A gas spring that holds up a welding robot's arm pushes on this bracket with up to 38 kN, rearward and down, along a line that swings between 7° and 42° from level. Taking the centre of its seat as datum, x forward and z up, the spring's 40 mm pin lies along y at z = 115; the eye is 84 mm across and its bearing 41.8 wide, centred on y = 0, and the pin's 74 mm flange rests at y = −52 with three M6 screws on a 58 mm circle, one at the top. The flat iron seat offers four M12 threads at (±68, ±34) and two 12 mm pins at (0, ±36), standing 14 high; 400 brackets a year work among weld spatter.

The thrust is nearly level at its lowest angle, so it shears the seat and tips the bracket: 38 kN × 0.115 m = 4.4 kN m. About the foot's rear edge the two front screws, 150 mm away, take about 14 kN each, which M12 bears easily. The two locating pins take the shear.

Ductile iron, sand-cast round one core, gives foot and cheeks in one piece. The slot is cast 50 wide, with a boss on each cheek. Only the bosses are faced, to 42, which leaves the eye's bearing 0.2 of play and spares milling the whole slot.

Both cheeks are bored to 40 in one pass so that the pin enters straight. At the near boss the cheek is 31 thick, so half the thrust presses on it with 19,000 / (40 × 31) = 15 MPa. A spot face at y = −52 seats the pin's flange. The screw heads sit on spot faces 26 above the seat.

The model, in CadQuery:

```python
"""Spring clevis."""

import math
import cadquery as cq

STOCK = 3
DRAFT = 1.2
LEAD_IN = 1
PITCH = {6: 1}
TAP_DRILL = {6: 5}
CLEAR = {12: 13.5}
DOWEL = (12, 28)
EAR_Z = 350
SPRING_FOOT = (-190, 465)
PIN_D, PIN_LONG, SLOT = 40, 104, 42
PIN_PCD, PIN_SCREWS, PIN_TAP = 58, 3, 6
CAST_SLOT = 50
SLOT_BOSS = 58
CLEVIS_FOOT, CLEVIS_R, CLEVIS_HOLES = (164, PIN_LONG, 26), 50, (68, 34)
CLEVIS_DOWELS = [(0, -36), (0, 36)]  # a dowel and a diamond pin take the spring's thrust off the screws
CLEVIS_PIN = (0, -PIN_LONG / 2, SPRING_FOOT[1] - EAR_Z)


def drill_point(d):
    return d / 2 / math.tan(math.radians(59))


def turned_solid(profile):
    return cq.Workplane("XZ").polyline(profile).close().revolve(360, (0, 0, 0), (0, 1, 0)).val()


def clevis_body():
    wide, long, thick = CLEVIS_FOOT
    pin_z = CLEVIS_PIN[2]
    foot = (
        cq.Workplane("XY", origin=(0, 0, -STOCK))
        .placeSketch(cq.Sketch().rect(wide + 4, long + 10).vertices().fillet(12))
        .extrude(thick + 2 * STOCK, taper=DRAFT)
    )
    lug = (
        cq.Workplane("XZ")
        .polyline([(-CLEVIS_R - 4, 10), (CLEVIS_R + 4, 10), (CLEVIS_R, pin_z + CLEVIS_R), (-CLEVIS_R, pin_z + CLEVIS_R)])
        .close()
        .extrude(long, both=True)
        .edges("|Y").edges(">Z")
        .fillet(CLEVIS_R - 1)
    )
    drafted = cq.Workplane("XY", origin=(0, 0, -STOCK)).rect(2 * wide, long + 10).extrude(200, taper=DRAFT)
    return foot.union(lug).intersect(drafted)


def clevis_slot():
    """The slot, less the two bosses that stand into it."""
    slot = (
        cq.Workplane("XY", origin=(0, 0, 44))
        .box(180, CAST_SLOT, 156, centered=(True, True, False))
        .edges("|X")
        .fillet(8)
    )
    boss_high = (CAST_SLOT - SLOT) / 2
    for y in (CAST_SLOT / 2, -SLOT / 2):
        slot = slot.cut(cq.Workplane("XZ", origin=(0, y, CLEVIS_PIN[2])).circle(SLOT_BOSS / 2).extrude(boss_high))
    return slot


piece = clevis_body().cut(clevis_slot())

# the machined underside
piece = piece.cut(
    cq.Workplane("XY", origin=(0, 0, -STOCK - 3))
    .box(CLEVIS_FOOT[0] + 24, CLEVIS_FOOT[1] + 30, STOCK + 3, centered=(True, True, False))
)

# screw holes with spot faces
piece = (
    piece.copyWorkplane(cq.Workplane("XY", origin=(0, 0, CLEVIS_FOOT[2] + 5)))
    .rarray(2 * CLEVIS_HOLES[0], 2 * CLEVIS_HOLES[1], 2, 2)
    .cboreHole(CLEAR[12], 22, 5)
)

# the pin's bore, its lead-in and the seat of its flange
r, seat = PIN_D / 2, CLEVIS_PIN[1]
piece = piece.cut(
    cq.Workplane("XY", origin=(0, 0, CLEVIS_PIN[2]))
    .polyline([
        (0, seat + PIN_LONG + 4), (r, seat + PIN_LONG + 4), (r, seat + LEAD_IN), (r + LEAD_IN, seat),
        (40, seat), (40, seat - 5), (0, seat - 5),
    ])
    .close()
    .revolve(360, (0, 0, 0), (0, 1, 0))
)

# tapped holes for the pin's screws
core, deep = TAP_DRILL[PIN_TAP], 14
drilled = deep + 3 * PITCH[PIN_TAP]
tap = turned_solid([
    (0, 1), (PIN_TAP / 2, 1), (PIN_TAP / 2, -deep), (core / 2, -deep),
    (core / 2, -drilled), (0, -drilled - drill_point(core)),
])
piece = piece.cut(
    cq.Workplane("XZ", origin=CLEVIS_PIN)
    .polarArray(PIN_PCD / 2, 90, 360, PIN_SCREWS)
    .eachpoint(lambda loc: tap.moved(loc), True)
)

# dowel holes
d, deep = DOWEL[0], DOWEL[1] / 2 + 2
dowel = turned_solid([(0, 1), (d / 2, 1), (d / 2, -deep), (0, -deep - drill_point(d))])
piece = piece.cut(
    cq.Workplane(cq.Plane((0, 0, 0), (1, 0, 0), (0, 0, -1)))
    .pushPoints(CLEVIS_DOWELS)
    .eachpoint(lambda loc: dowel.moved(loc), True)
)

result = piece
```
